Takes the play out of a pair of shank rods in an exoskeleton's leg, yet lets a therapist loosen them to reset the length.

- Datum: midway between the two rod axes.
- Rods: 12 mm, parallel, at ±16 mm, in reamed holes of 12.05 mm.
- Block that holds them: 50 mm wide, with an open notch 31 mm long along the rods. The notch's floor lies 3.5 mm from the plane of the axes, so the rods stand 2.5 mm out of it.
- Threads in the notch's floor: two M5, at ±5.5 mm, halfway along the notch.
- Screws: tightened to 3 N·m, about 3 kN each.
- The knee's torque reverses at every step, so the rods mustn't rattle.
- Four to a product, 80 a year.

The screws sit between the rods, so the clamp is a small beam: it rests on both rods and is pulled down in the middle. I mill it from 7075 flat bar as a plain plate, 44 × 30 × 6 mm with 4 mm corners.

At 44 mm it covers both rods' outer sides, and at 30 mm it drops into the notch with 0.5 mm to spare at each end. It stays 2.5 mm off the notch's floor, so all of the screws' force reaches the rods.

Each screw bends the plate with 3,000 N × 10.5 mm. Beside a 5.5 mm hole 24.5 mm of width remain, so the stress is 31,500 / 147 = 214 MPa. A 4 mm plate would see 480 MPa, close to yield. The faces are flat and alike, so the plate can't be fitted the wrong way round.

CAD program (CadQuery, mm):

```python
"""Rod clamp. x runs across the rods, y along them; z = 0 is the face that rests on the rods, 6 mm out from the plane of their axes."""

import cadquery as cq

CLEARANCE = {2: 2.4, 2.5: 2.9, 3: 3.4, 4: 4.5, 5: 5.5, 6: 6.6, 8: 9}

CLAMP = (6, 44, 30)
CLAMP_SCREWS = (-5.5, 5.5)

clamp = (
    cq.Workplane("XY")
    .box(CLAMP[1], CLAMP[2], CLAMP[0], centered=(True, True, False))
    .edges("|Z")
    .fillet(4)
    .faces(">Z")
    .workplane(origin=(0, 0, CLAMP[0]))
    .pushPoints([(x, 0) for x in CLAMP_SCREWS])
    .hole(CLEARANCE[5])
)

result = clamp
```
